- Purpose: carries a robot's charging contacts and docking sensor at its rear, and covers them from below.
- Datum: ground, centre line, and the robot's rear face; mm.
- Floor plate: underside at 116, M4 threads 27 and 154 ahead of the rear face, 70 either side. At the rear it has a notch 118 wide and 10.5 deep; over the middle 68 it is 42 deep, to let the leads up.
- Contact block, 108 wide, 42 high: lies against the inside of the rear wall, centred at 128.5, with M4 threads 49 either side at heights 117 and 140. Two bars, 76 long and 10 high, stand out through the wall at those heights.
- Infrared sensor, 60 by 26 and 20 deep: inside at height 91, with a 31 by 13 window and M3 threads 24 either side, 8 up and down.
- Drive units begin 170 ahead of the rear face. Keep 60 of ground clearance.
- Load: the weight of these parts, and scrapes. The push of docking goes from the block into the frame.
- 300 a year.

Since the frame takes the push of docking, this part only has to locate and cover. One blank of 1.5 mm DC01 steel, laser-cut, bent and powder coated, is enough.

It is a hat section, 116 wide and 44 deep, that leaves 72 mm under it. Its flanges reach 78 either side of the middle and take the four M4 screws from below. End walls fold up from the bottom, with reliefs at the corners so that the bends don't tear.

The rear wall is taller than the rest. It rises through the floor plate's notch to 156, because the contacts sit above the plate's underside. Its opening of 84 by 40 clears both bars, while the block still laps it by 12 mm at each side and 1 mm above and below. The sensor looks out through a 32 by 14 window lower down. As block and sensor hang on the same wall, their distance comes from one laser program.

The model, in build123d:

```python
"""Dock box. x = 0 is the drive axle, 282 ahead of the robot's rear face, and +x points to the rear; z = 0 is the box's underside, 72 above the ground."""

from build123d import *

UP = (0, 0, 1)
FORE = (-1, 0, 0)
AFT = (1, 0, 0)
RIGHT = (0, 1, 0)


def pairs(xs, y):
    """A left and a right point at each x."""
    return [(x, side * y) for x in xs for side in (-1, 1)]


THIN = 1.5
CLEAR = {3: 3.4, 4: 4.5, 5: 5.5, 6: 6.6}  # ISO 273 clearance holes
SEAM_GAP = 0.2  # between the end walls and the sides
REAR = 282
FLOOR_Z = 116
DOCK_FRONT, DOCK_Y, DOCK_LOW, DOCK_FLANGE_Y, DOCK_WALL_TOP = 119, 58, 72, 78, 156
DOCK_SCREWS = pairs((128, 255), 70)
BAR_ZS = (117, 140)
BAR_L = 76
BAR_MID = sum(BAR_ZS) / 2
BLOCK_H = 42
BLOCK_SCREW_Y = 49
IR_Z = 91
IR_SCREWS = [(REAR, y, IR_Z + z) for y, z in pairs((-24, 24), 8)]


def at(z, points):
    return [(x, y, z) for x, y in points]


def facing(way, points):
    """Places whose z axis points that way."""
    return [Plane(point, z_dir=way).location for point in points]


def slab(x0, x1, y0, y1, z0, z1, mode=Mode.ADD):
    with Locations(((x0 + x1) / 2, (y0 + y1) / 2, (z0 + z1) / 2)):
        Box(abs(x1 - x0), abs(y1 - y0), abs(z1 - z0), mode=mode)


def pierce(d, points, way=UP, reach=5):
    """Holes through the wall on which the points lie."""
    with Locations(*facing(way, points)):
        Cylinder(d / 2, 2 * reach, mode=Mode.SUBTRACT)


def strip(points, t, radii=None):
    """Section of a bent strip: the points run along one face, the metal lies to their left. radii: inside radii that differ from t."""
    face = [Vector(p) for p in points]
    ways = [(b - a).normalized() for a, b in zip(face, face[1:])]
    lefts = [Vector(-w.Y, w.X) for w in ways]
    back = [p + (m + n) * (t / (1 + m.dot(n))) for p, m, n in zip(face, lefts[:1] + lefts, lefts + lefts[-1:])]
    with BuildSketch() as section:
        Polygon(*face, *back[::-1], align=None)
        for k in range(1, len(face) - 1):
            radius = (radii or {}).get(k, t)
            inner, outer = (back[k], face[k]) if ways[k - 1].cross(ways[k]).Z > 0 else (face[k], back[k])
            fillet(section.vertices().sort_by_distance(outer)[0], radius + t)
            fillet(section.vertices().sort_by_distance(inner)[0], radius)
    return section.sketch


def flange(corner, back, up, length, leg, t, wide=None):
    """A right-angle flange. corner: middle of its sharp outer edge; back: toward the sheet that it is bent from, which ends 2 t short; wide: a leg longer than its bend."""
    plane = Plane(corner, x_dir=back, z_dir=Vector(back).cross(Vector(up)))
    with BuildPart() as bent:
        with BuildSketch(plane):
            with Locations((2 * t, 2 * t)):
                Circle(2 * t)
                Circle(t, mode=Mode.SUBTRACT)
            Rectangle(2 * t, 2 * t, align=Align.MIN, mode=Mode.INTERSECT)
        extrude(amount=length / 2, both=True)
        with BuildSketch(plane):
            with Locations((0, 2 * t)):
                Rectangle(t, leg - 2 * t, align=Align.MIN)
        extrude(amount=(wide or length) / 2, both=True)
    return bent.part


def window(plane, width, height, radius, reach=5):
    """A round-cornered opening through the wall that lies on the plane."""
    with BuildSketch(plane) as opening:
        RectangleRounded(width, height, radius)
    extrude(opening.sketch, reach, both=True, mode=Mode.SUBTRACT)


def across(x, y, z):
    """A plane on a wall that faces along x, with its own x along y."""
    return Plane((x, y, z), x_dir=RIGHT, z_dir=AFT)


high, length, middle = FLOOR_Z - DOCK_LOW, REAR - DOCK_FRONT, (DOCK_FRONT + REAR) / 2
section = [(-DOCK_FLANGE_Y, high - THIN), (-DOCK_Y, high - THIN), (-DOCK_Y, 0), (DOCK_Y, 0), (DOCK_Y, high - THIN), (DOCK_FLANGE_Y, high - THIN)]
bend, wall = 2 * DOCK_Y - 4 * THIN, 2 * (DOCK_Y - THIN - SEAM_GAP)
with BuildPart() as box:
    extrude(Plane.YZ.offset(DOCK_FRONT) * strip(section, THIN), length, dir=AFT)
    for x, back, leg in ((DOCK_FRONT, AFT, high - 0.5), (REAR, FORE, DOCK_WALL_TOP - DOCK_LOW)):
        slab(x - 2 * THIN, x + 2 * THIN, -DOCK_Y, DOCK_Y, 0, 2 * THIN, Mode.SUBTRACT)  # corner reliefs
        add(flange((x, 0, 0), back, UP, bend, leg, THIN, wall))
    pierce(CLEAR[4], at(high, DOCK_SCREWS))
    window(across(REAR, 0, BAR_MID - DOCK_LOW), BAR_L + 8, BLOCK_H - 2, 2)
    pierce(CLEAR[4], [(REAR, side * BLOCK_SCREW_Y, z - DOCK_LOW) for z in BAR_ZS for side in (-1, 1)], AFT)
    window(across(REAR, 0, IR_Z - DOCK_LOW), 32, 14, 3)
    pierce(CLEAR[3], [(x, y, z - DOCK_LOW) for x, y, z in IR_SCREWS], AFT)

result = box.part
```
